The rear of a robot arm's base is a cast box closed by a flat steel plate, and this part keeps dust and dripping water out of the joint. Both faces measure 150 × 167 mm, and the box has a central opening of 120 × 153 mm with 8 mm corner radii. Measured from the centre, six M4 screws stand at 67 mm to either side, at heights of −75.5, 0 and +75.5 mm. Each screw carries a steel ring, 8 mm outside and 1 mm thick, which holds the plate exactly 1 mm off the box. The plate comes off whenever backup cells are changed, and 400 joints are needed a year.

The steel rings fix the gap at 1 mm, so I only have to fill it with something soft that recovers. Closed-cell EPDM foam of 1.5 mm is squeezed by a third, whatever the screw torque, and it doesn't soak up water as open foam would.

The outline follows the plate, 150 × 167 mm with 1 mm corners, and the window follows the box opening. That leaves a band of 15 mm at the sides and 7 mm above and below. Six 8 mm holes take the rings. The narrowest foam is the 3 mm between a middle hole and the window, which still closes the way from the screw to the inside.

A laser cuts it from sheet in one pass. At 400 a year no cutting die has to be paid for.

The part in CadQuery (millimetres):

```python
"""Rear gasket."""

import cadquery as cq

PLATE_GASKET = 1
PLATE_GASKET_SHEET = 1.5
SHIM = (4.1, 8, PLATE_GASKET)
BOX_HALF = 75
BOX_Z = (11, 178)
BOX_OPENING = (120, 153)
SIDES = (-1, 1)

REAR_SIZE = (2 * BOX_HALF, BOX_Z[1] - BOX_Z[0])
REAR_HOLES = [(i * (BOX_HALF - 8), j * (REAR_SIZE[1] / 2 - 8)) for i in SIDES for j in (-1, 0, 1)]

opening = (
    cq.Workplane("XY")
    .rect(*BOX_OPENING)
    .extrude(PLATE_GASKET_SHEET)
    .edges("|Z")
    .fillet(8)
)

gasket = (
    cq.Workplane("XY")
    .rect(*REAR_SIZE)
    .extrude(PLATE_GASKET_SHEET)
    .edges("|Z")
    .fillet(1)
    .cut(opening)
    .faces(">Z")
    .workplane(origin=(0, 0, PLATE_GASKET_SHEET))
    .pushPoints(REAR_HOLES)
    .hole(SHIM[1])
)

result = gasket
```
